This plate carries both shoulder drives of a hanging packing robot; 300 are needed a year. Measured from midway between the shoulders, a gearbox enters from behind at x = ±97.5 mm (pilot 90 x 10 long, flange 118, eight M5 on a 109 circle, 235 Nm peak), and in front of each sits a 125 mm ring with a 90 x 4 pilot, the M5 threads for the gearbox's screws and a 6 mm dowel 54.5 above the axis. Posts with a 14 x 11 pilot and an M10 tail stand in front at (±155.5, 123) and take 240 N, 65 mm out. Behind lie a bracket with M8 threads at (±85, 122 and 172) and 6 mm dowels at (±60, 135), four cover posts with M8 threads at (±182, 172 and -97), a foam seal up to 392 x 297 centred 37.5 up, and an M5 earth lead. The hall is dusty, and the front is wiped.

The two gearbox axes must be parallel and exactly 195 apart, so I mill the plate from ground 6061 tooling plate and bore both gearbox seats and both post seats in one set-up. Thickness follows from the bores: a 10 mm pilot from behind and a 4 mm one from the front share each 90 mm hole, and 20 mm leaves 6 between them.

The outline is 400 x 305 with R20 corners, 4 mm outside the seal along each side. All eight M8 screws go in from the front, in counterbores 8.5 deep that sink their 8 mm heads and leave 11.5 mm under them. The dowel holes are blind, 8 mm deep, so nothing shows or leaks through. Each post gets a 24 mm spot face, 0.5 deep, on both sides, which gives its foot and its washer a true seat. The plate is powder coated white, but every clamped face and the earth point stay bare, because paint under a screw creeps and the joint loosens, and under the earth lead it insulates.

CAD program (CadQuery, mm):

```python
"""Front plate. Its face is z = 0, and the shoulders lie on the x axis. Counterbores, the earth point and the lands of bracket, reducers, rings and posts are bare metal."""

import math
import cadquery as cq

SIDES = {-1: "left", 1: "right"}
SHOULDER_SPACING = 195
SHOULDER_X = SHOULDER_SPACING / 2
TIE_PIN = (58, 123)  # the post in front, outboard and up from the shoulder
PITCH = {3: 0.5, 4: 0.7, 5: 0.8, 6: 1, 8: 1.25, 10: 1.5}
TAP_DRILL = {3: 2.5, 4: 3.3, 5: 4.2, 6: 5, 8: 6.8, 10: 8.5}
CLEARANCE = {3: 3.4, 4: 4.5, 5: 5.5, 6: 6.6, 8: 9, 10: 11, 12: 13.5}
LEAD_IN = 0.5
DOWEL_D = 6
DOWEL_PRESS = 0.02
PLATE_W, PLATE_H, PLATE_R, PLATE_EDGE = 400, 305, 20, 1
PLATE_T = 20
PLATE_TOP = 190
PLATE_MID = PLATE_TOP - PLATE_H / 2
CORNER_X, CORNER_Z = PLATE_W / 2 - 18, PLATE_H / 2 - 18
CORNERS = [(i * CORNER_X, PLATE_MID + k * CORNER_Z) for k in (1, -1) for i in (-1, 1)]
BRACKET_SCREWS = [(i * 85, z) for z in (PLATE_MID + CORNER_Z, PLATE_MID + CORNER_Z - 50) for i in (-1, 1)]
PLATE_CBORE_D, PLATE_CBORE_DEEP = 14, 8.5
BRACKET_DOWELS, DOWEL_DEEP = [(-60, 135), (60, 135)], 8
EARTH_AT, EARTH_THREAD = (0, 70), 10
ANCHORS = [(s * (SHOULDER_X + TIE_PIN[0]), TIE_PIN[1]) for s in SIDES]
ANCHOR_PILOT = 14
ANCHOR_BORE_DEEP = 12.5
SPOT_D, SPOT_DEEP = 24, 0.5  # bare seats for the anchor post and its washer
REDUCER_PILOT = 90
REDUCER_PCD = 109
EIGHT = [45 * (k + 0.5) for k in range(8)]
RING_DOWEL = (0, REDUCER_PCD / 2)
PIN_D = 10


def polar(diameter, angles):
    return [(diameter / 2 * math.cos(math.radians(a)), diameter / 2 * math.sin(math.radians(a))) for a in angles]


def drill_depth(size, thread):
    return thread + 3 * PITCH[size]


def at_shoulders(points):
    """The points, given from a shoulder's centre, at both shoulders."""
    return [(s * SHOULDER_X + x, y) for s in SIDES for x, y in points]


DOWEL_REAM = DOWEL_D - DOWEL_PRESS
DOWEL_DRILL = round(DOWEL_REAM - 0.2, 1)

plate = (
    cq.Workplane("XY")
    .box(PLATE_W, PLATE_H, PLATE_T, centered=(True, True, False))
    .translate((0, PLATE_MID, -PLATE_T))
    .edges("|Z")
    .fillet(PLATE_R)
    .faces("|Z")
    .edges()
    .chamfer(PLATE_EDGE)
)

# Reducer pilots, the largest circles on the plate
plate = (
    plate.copyWorkplane(cq.Workplane("XY"))
    .pushPoints(at_shoulders([(0, 0)]))
    .hole(REDUCER_PILOT)
    .edges("%CIRCLE")
    .edges(cq.selectors.RadiusNthSelector(-1))
    .chamfer(LEAD_IN)
)

# Holes from the face
plate = (
    plate.copyWorkplane(cq.Workplane("XY"))
    .pushPoints(at_shoulders(polar(REDUCER_PCD, EIGHT)))
    .hole(CLEARANCE[5])
    .pushPoints(at_shoulders([RING_DOWEL]))
    .hole(DOWEL_REAM, DOWEL_DEEP)
    .pushPoints(at_shoulders([RING_DOWEL]))
    .hole(DOWEL_DRILL, DOWEL_DEEP + 1)
    .pushPoints(CORNERS + BRACKET_SCREWS)
    .cboreHole(CLEARANCE[8], PLATE_CBORE_D, PLATE_CBORE_DEEP)
    .pushPoints(ANCHORS)
    .cboreHole(CLEARANCE[PIN_D], ANCHOR_PILOT, ANCHOR_BORE_DEEP)
    .pushPoints(ANCHORS)
    .hole(SPOT_D, SPOT_DEEP)
)

# Holes from the back
plate = (
    plate.copyWorkplane(cq.Workplane("XY", origin=(0, 0, -PLATE_T)))
    .pushPoints(ANCHORS)
    .circle(SPOT_D / 2)
    .cutBlind(SPOT_DEEP)
    .pushPoints(BRACKET_DOWELS)
    .circle(DOWEL_REAM / 2)
    .cutBlind(DOWEL_DEEP)
    .pushPoints(BRACKET_DOWELS)
    .circle(DOWEL_DRILL / 2)
    .cutBlind(DOWEL_DEEP + 1)
    .pushPoints([EARTH_AT])
    .circle(5 / 2)
    .cutBlind(EARTH_THREAD)
    .pushPoints([EARTH_AT])
    .circle(TAP_DRILL[5] / 2)
    .cutBlind(drill_depth(5, EARTH_THREAD))
)

result = plate
```
